Six busbar insulators stand beside the top rails of a switchgear cell, three on each side, because the rails are too narrow to carry them. Design the piece between rail and insulator. Sizes are in mm from the insulator's axis; outboard is towards the cell's side.
- The rail reaches from 21 to 41 outboard. Its edges are rounded by 3, so its top is flat from 24 to 38. The piece stays on it for good.
- The insulator's foot, 76 across, stands 10 above the rail's top.
- One M12 bolt with a 24 mm washer comes from below. A pip under the foot, 8 across and 3 high, sits 28 outboard and keeps the insulator from turning.
- A short circuit pushes the busbar along the rail with 625 N, 157 above the foot.
- At two places the edge of a live bar passes 101 inboard, behind a clear barrier. Keep earthed metal as far from it as you can.
- One part for both rails, 1,800 a year.

The piece is a flat plate that reaches inboard from the rail. It is 10 mm thick, which sets the insulator at its height without packing. It is laser-cut from S235, which welds readily to the rail.

Towards the live bar it ends 19 mm from the axis, just 7 mm past the washer, and lets the insulator's foot overhang. That leaves 82 mm of air to the bar. A plate under the whole foot would leave only 63. The barrier has to make up the rest.

Along the rail it is 70 mm long, because the busbar's push twists it. 625 N × 162 mm is about 101 N·m, which gives some 48 MPa of shear at the rail's edge. Outboard it covers 18 mm of the rail.

The 12.5 mm bolt hole and the 8.3 mm hole for the pip lie on the plate's middle line, so it fits either rail. The pip's hole is drilled in a jig. The plate is powder coated with the frame.

The model, in OpenSCAD:

```openscad
// Insulator pad. Serves on either rail.

$fn = 96;

PIP_R = 28;
PIP_HOLE = 8.3;
FOOT_HOLE = 12.5;
PAD = [58, 70, 10];
PAD_INBOARD = 19;
PAD_RADIUS = 8;

eps = 0.01;

module span(x0, x1, y0, y1, radius = 0) {
    offset(r = radius)
        translate([x0 + radius, y0 + radius])
            square([x1 - x0 - 2 * radius, y1 - y0 - 2 * radius]);
}

// The holes for an insulator's screw, and for its pip on that side.
module insulator_seat(side) {
    circle(d = FOOT_HOLE);
    translate([side * PIP_R, 0])
        circle(d = PIP_HOLE);
}

wide = PAD[0];
deep = PAD[1];
thick = PAD[2];

difference() {
    linear_extrude(thick)
        span(-PAD_INBOARD, wide - PAD_INBOARD, -deep / 2, deep / 2, PAD_RADIUS);
    translate([0, 0, -eps])
        linear_extrude(thick + 2 * eps)
            insulator_seat(1);
}
```
